A drone's satellite receiver and compass stand on a thin mast, away from the motor currents. We need the foot that holds this mast upright on the body's top plate.

- Datum: the plate's top face, midway between two M3 tapped holes that lie 30 mm apart on the y axis, under the 2 mm plate.
- The mast is a round aluminium rod, 5 mm in diameter, on the vertical axis through the datum. Its lower end is at z = 11.
- The receiver weighs 35 g, with its centre at z = 162. Allow 10 g of sideways shock.
- The next screw heads, 5.5 mm across, are 20 mm away along x.
- It stands outdoors in spray and rinsing water.
- 60 a year.

The shock is 0.035 x 98 = 3.4 N. Over 131 mm, down to the top of the base, it bends the mast with 0.45 N m. That is little, but a 5 mm rod needs a deep socket to stay upright.

The base is turned from 6061 and its foot then milled narrow. Last it is anodised black, because bare aluminium pits where spray dries on it. The socket is 20 mm deep, four rod diameters, and bored to 5.1 mm, which leaves 0.05 mm all round for adhesive. The stem is 15 mm thick and tapers over its last 13 mm to 8 mm, so the mast isn't gripped by an abruptly stiff edge.

The foot starts as a 39 mm disc, 3 mm thick, cut to a 16 mm wide strip. It reaches both screws and stays 9 mm clear of the neighbouring heads. The 3.4 mm screw holes lie far enough from the stem for a socket head to turn.

The part in OpenSCAD (millimetres):

```openscad
// Mast base.

$fn = 96;

m3_clear = 3.4;
root_screw_t = 15;
glue_play = 0.1;
mast_d = 5;
mast_base_h = 31;
mast_base_d = 15;
mast_foot_w = 16;
mast_foot_t = 3;
mast_socket = 20;
mast_foot_d = 2 * root_screw_t + 9;
mast_taper = 13;
mast_tip_d = 8;
eps = 0.01;

// A half section of [radius, height] points, revolved about the z axis.
module turned(outline) {
    rotate_extrude() polygon(outline);
}

module mast_base() {
    stem = mast_base_d / 2;
    bore = (mast_d + glue_play) / 2;
    difference() {
        intersection() {
            turned([
                [0, 0], [mast_foot_d / 2, 0], [mast_foot_d / 2, mast_foot_t], [stem, mast_foot_t],
                [stem, mast_base_h - mast_taper], [mast_tip_d / 2, mast_base_h], [bore, mast_base_h],
                [bore, mast_base_h - mast_socket], [0, mast_base_h - mast_socket]
            ]);
            cube([mast_foot_w, 2 * mast_foot_d, 4 * mast_base_h], center = true);
        }
        for (y = [-root_screw_t, root_screw_t])
            translate([0, y, -eps])
                cylinder(d = m3_clear, h = mast_foot_t + 2 * eps);
    }
}

mast_base();
```
